Through the middle of each arm drive runs a tube that turns with the output and keeps any cable away from the fast motor shaft. Zero is the output face, positive toward the next link.

- Gear output: bore 20 from 0 to -8, and 16 beyond that. The tube is fixed here.
- Next link: a 20 mm bore, 3.5 deep, which the tube has to centre.
- Motor shaft: bore 16, up to 3,000 rpm round the tube.
- Encoder disc: its hub, bore 15.03, sits from -72.2 to -76.1 and is clamped by two small set screws. It must not wobble.
- Motor cover: its floor begins at -76.5 and stands still.

In half of the drives, a cable of up to 4.8 mm passes through and twists as the joint turns. Reckon with 10 N sideways from it at the free end. Eight per robot, forty a year.

The tube is held at one end only, and the encoder disc sits at the other, 68 mm away, so stiffness picks the material. In 7075, 15 mm outside and 13 inside, 10 N at the end bends it by 0.014 mm. A plastic tube of that size would bend by some 0.4 mm and use up most of the 0.5 mm to the motor shaft.

The head is 20.05 mm and is pressed into the output until it rests on the step at -8. Beyond the output face it drops to 19.95 mm and stands 3 mm proud, so the next link slides on and is centred by the same piece.

The 1 mm wall leaves the cable a 13 mm bore to twist in. At the far end the cable leans on the bore's edge and twists there, and a sharp edge would chafe through the sheath. So that edge has a 0.3 mm chamfer, polished smooth when the turning is done. The far end stops at -76.1, flush with the disc's hub and 0.4 mm short of the cover. It is made from bar, which is drilled through while it is still thick, and then turned outside between the chuck and a centre in the bore. Drilled last, the thin wall would come out uneven wherever the drill wandered.

The part in CadQuery (millimetres):

```python
"""Small wire tube."""

import cadquery as cq

PRESS = 0.05
LEAD = 0.5
BOARD_T = 1.6

gear, web, stack = 30, 5, 13
face = -gear - web
floor = face - 3.5
disc = floor - stack - 1
shield = disc - 8.5
tail = shield - 1.5
back = tail - 3
board = back - 3.8

TUBE = 15
TUBE_BORE = 13
PILOT = 20
PILOT_H = 3
CODE_GAP = 1.3
CODE_HUB = (TUBE / 2 + 3, 3.9)

head, end = (PILOT + PRESS) / 2, board - BOARD_T - CODE_GAP - CODE_HUB[1]

result = (
    cq.Workplane("XZ")
    .polyline([
        (TUBE_BORE / 2, PILOT_H),
        (head - PRESS, PILOT_H),
        (head - PRESS, 0),
        (head, -1),
        (head, -8),
        (TUBE / 2, -8),
        (TUBE / 2, end),
        (TUBE_BORE / 2, end),
    ])
    .close()
    .revolve(360, (0, 0, 0), (0, 1, 0))
    .faces(">Z").edges().chamfer(LEAD)
    .edges(cq.selectors.RadiusNthSelector(-1)).edges("<Z").chamfer(LEAD)
    .faces("<Z").edges().chamfer(0.3)  # the cable leans on the bore's last edge, which is polished
)
```
